Two vertical thrusters near the bow press a hull robot onto the plating. Each needs a duct that guides the flow, carries the motor and passes the thrust into the deck. Datum: thruster axis and deck top, z up along the flow.

- Propeller: 61 mm across, 45 N of thrust at 5000 rpm. Its blades lie between z = 1 and 14; its hub and screws reach z = 20.
- Motor carrier: three arms at 30, 150 and 270 degrees, 6 mm wide, ending at radius 32.5 between z = -10.9 and -3.9. A 2.2 mm screw enters each arm's end from outside.
- Deck: a 75 mm opening, with M3 threads on a 44 mm radius at 90, 210 and 330 degrees. The duct is fitted from above.
- Shell: a 74 mm outlet, its inner face between z = 26 and 28.
- Sea water. 200 a year, with little money for tooling.

At 200 a year and little tooling money, I print it from nylon powder. PA12 doesn't rust, and printing allows feet outside and notches inside without a split mould.

The throat is 63 mm, which leaves 1 mm round the propeller. With a 3 mm wall the body is 69 mm across and drops through the deck's opening with 3 mm all round. It starts level with the motor carrier's underside and is 36 mm long. Over the last 8 mm it flares to 74 mm, the size of the shell's outlet, and ends at z = 25, just under the shell.

Three feet, 4.6 mm thick, lie on the deck and take 15 N each. Three notches, 1 mm deep in the wall, seat the motor's arms and carry its torque; a 2.4 mm hole behind each takes the screw. The feet stand midway between the notches, so the screws stay reachable.

Through an open outlet a hand or a loop of tether could reach the blades, 11 mm below the rim. So a grille crosses the duct's top 4 mm: a 37 mm disc over the propeller's hub, and two rings on six spokes. Its gaps are at most 5.8 mm wide, which keeps fingers out: behind a slot of up to 6 mm, ISO 13857 asks for 10 mm to the blades. The grille clears the propeller's screws by 1 mm; they are tightened before the duct goes over them. It costs some thrust, so the 45 N must be measured with the grille in place.

The part in FreeCAD (millimetres):

```python
"""Front duct. z = 0 is its lower end, 10.92 mm below the deck's top."""

import FreeCAD as App
import Part
from FreeCAD import Vector

DECK_T = 3.42
CLEAR = {3: 3.4, 4: 4.5, 5: 5.5, 6: 6.6}
DECK_Z = 163
DECK_TOP = DECK_Z + DECK_T
OPENING_D = 74
DUCT_L, THROAT_R, DUCT_WALL = 36, 31.5, 3
LIFT_AT = [(127, -119, 155.5), (132, 272, 171)]  # vertical thrusters
FOOT_R = 44
FOOT_T = (4.6, 8.6)
FOOT_ANGLES = (90, 210, 330)
BASE_T = 7
ARM_W = 6
ARM_R = THROAT_R + 1
ARM_ANGLES = (30, 150, 270)
GRILLE_T, GRILLE_HUB, SPOKE_W = 4, 37, 2.5  # its disc is as wide as the propeller's hub
GRILLE_RINGS, RING_W = (30.5, 24), 1.5  # middle radii, the outer ring first; no gap is over 5.8 mm

ORIGIN, Z_AXIS = Vector(0, 0, 0), Vector(0, 0, 1)


def half_section(profile):
    """A turned piece's section from corners (diameter, z)."""
    points = [Vector(d / 2, 0, z) for d, z in profile]
    return Part.Face(Part.makePolygon(points + points[:1]))


def arm_seats():
    """Notches for the stator base's arms, with their screw holes."""
    width = ARM_W + 0.4
    notch = Part.makeBox(4, width, BASE_T, Vector(ARM_R - 4, -width / 2, 0))
    hole = Part.makeCylinder(1.2, 2 * DUCT_WALL * 2, Vector(ARM_R - 2 * DUCT_WALL, 0, BASE_T / 2), Vector(1, 0, 0))
    seat = notch.fuse(hole)
    return [seat.rotated(ORIGIN, Z_AXIS, angle) for angle in ARM_ANGLES]


def mounting_foot(z, t):
    """A foot along +x with a round end and a screw hole; its root is inside the duct's wall."""
    r = 5
    root = THROAT_R + 1
    a, b = Vector(root, -r, z), Vector(FOOT_R, -r, z)
    c, e = Vector(FOOT_R, r, z), Vector(root, r, z)
    outline = Part.Wire([
        Part.makeLine(a, b),
        Part.Arc(b, Vector(FOOT_R + r, 0, z), c).toShape(),
        Part.makeLine(c, e),
        Part.makeLine(e, a),
    ])
    foot = Part.Face(outline).extrude(Vector(0, 0, t))
    return foot.cut(Part.makeCylinder(CLEAR[3] / 2, t + 2, Vector(FOOT_R, 0, z - 1)))


FOOT_Z = [DECK_TOP - z for _, _, z in LIFT_AT]
foot_z = FOOT_Z[0]
foot_t = FOOT_T[0]

d, flare = 2 * THROAT_R, DUCT_L - 8

# keeps fingers and tether off the blades
grille_z = DUCT_L - GRILLE_T
base = Vector(0, 0, grille_z)
grille_parts = []
for r in GRILLE_RINGS:
    ring = Part.makeCylinder(r + RING_W / 2, GRILLE_T, base)
    grille_parts.append(ring.cut(Part.makeCylinder(r - RING_W / 2, GRILLE_T, base)))
spoke_l = OPENING_D / 2 + 3
for angle in (0, 60, 120):  # each bar makes two spokes
    bar = Part.makeBox(2 * spoke_l, SPOKE_W, GRILLE_T, Vector(-spoke_l, -SPOKE_W / 2, grille_z))
    grille_parts.append(bar.rotated(ORIGIN, Z_AXIS, angle))
grille = Part.makeCylinder(GRILLE_HUB / 2, GRILLE_T, base).multiFuse(grille_parts).removeSplitter()
# the spokes end in the middle of the flared wall
grille = grille.common(Part.makeCone((d + DUCT_WALL) / 2, (OPENING_D + 2.5) / 2, DUCT_L - flare, Vector(0, 0, flare)))

duct = half_section([
    (d, 0),
    (d + 2 * DUCT_WALL, 0),
    (d + 2 * DUCT_WALL, flare),
    (OPENING_D + 5, DUCT_L),
    (OPENING_D, DUCT_L),
    (d, flare),
]).revolve(ORIGIN, Z_AXIS, 360)
foot = mounting_foot(foot_z, foot_t)
feet = [foot.rotated(ORIGIN, Z_AXIS, angle) for angle in FOOT_ANGLES]
duct = duct.multiFuse(feet + [grille]).removeSplitter()
duct = duct.cut(arm_seats()).removeSplitter()

result = duct
Part.show(result)
```
